A robot's charge socket must sit back from its rear plate, so that it isn't knocked off against walls. This part forms the recess. Datum: the middle of the plate's opening, on the plate's inner face.

- The plate is 3 mm thick. Its opening is 40 mm wide and 44 mm high, with corners of 19 mm radius.
- Two M3 studs stand 7 mm out of the plate's inner face, 30 mm to each side of the middle.
- The socket has an M20 barrel, 20 mm long and threaded for the first 13 mm, behind a head 30 mm across and 8 mm high. A 4 mm nut holds it from behind.
- The shell's edge passes 28 mm above the middle.
- Pushing and pulling the plug by hand is the only load; rain and dust reach it.
- 150 a year.

A recess with a flange and a floor could be moulded, but a part this small at 150 a year hardly repays a tool. Sintered from PA12 powder it needs none, and painting matches it to the plate.

The pocket continues the plate's opening, 40 × 44 mm, so no ledge shows. It is 14 mm deep. The socket's 8 mm head then ends 9 mm behind the plate's outer face, with at least 5 mm free around it for the plug.

The floor is 3 mm thick with a 20.5 mm hole, which leaves 17 mm of barrel, 10 mm of it threaded, for the nut. The side walls are 2.5 mm. A 3 mm flange, 72 × 50 mm, lies against the plate's back; it passes the plug's push to the two studs and its pull to the plate. With a 4 mm lock nut it uses just the 7 mm that they offer. Its upper edge is 25 mm from the middle, 3 mm under the shell.

CAD program (build123d, mm):

```python
"""Socket cup. The recess for the charge socket; its flange's face lies on z = 0, and the cup below. On the robot, +z points out through the plate and +y up."""

from build123d import *

CLEAR = {3: 3.4, 4: 4.5, 5: 5.5, 6: 6.6, 8: 9, 10: 11}
EAR_T = 3
PLASTIC_WALL = 3
CUP = (40, 44)
CUP_DEPTH = 14
CUP_STUD_X = 30
CHARGE_D = 20


def both_sides(half):
    """An outline from its right half."""
    return [*half, *[(-x, y) for x, y in half[::-1]]]


def circles(d, centres, plane=Plane.XY):
    with BuildSketch(plane) as sketch:
        with Locations(*centres):
            Circle(d / 2)
    return sketch.sketch


def holes(d, centres, plane=Plane.XY, depth=30):
    """Plain holes, cut to both sides of the plane."""
    extrude(circles(d, centres, plane), depth, both=True, mode=Mode.SUBTRACT)


CUP_R = CUP[0] / 2 - 1

with BuildPart() as cup:
    with BuildSketch():
        RectangleRounded(2 * CUP_STUD_X + 12, CUP[1] + 2 * PLASTIC_WALL, 6)
    extrude(amount=-EAR_T)
    with BuildSketch():
        RectangleRounded(CUP[0] + 5, CUP[1] + 5, CUP_R + 2.5)
    extrude(amount=-CUP_DEPTH - PLASTIC_WALL)
    with BuildSketch():
        RectangleRounded(*CUP, CUP_R)
    extrude(amount=-CUP_DEPTH, mode=Mode.SUBTRACT)
    holes(CHARGE_D + 0.5, [(0, 0)])
    holes(CLEAR[3] + 0.2, both_sides([(CUP_STUD_X, 0)]))

result = cup.part
```
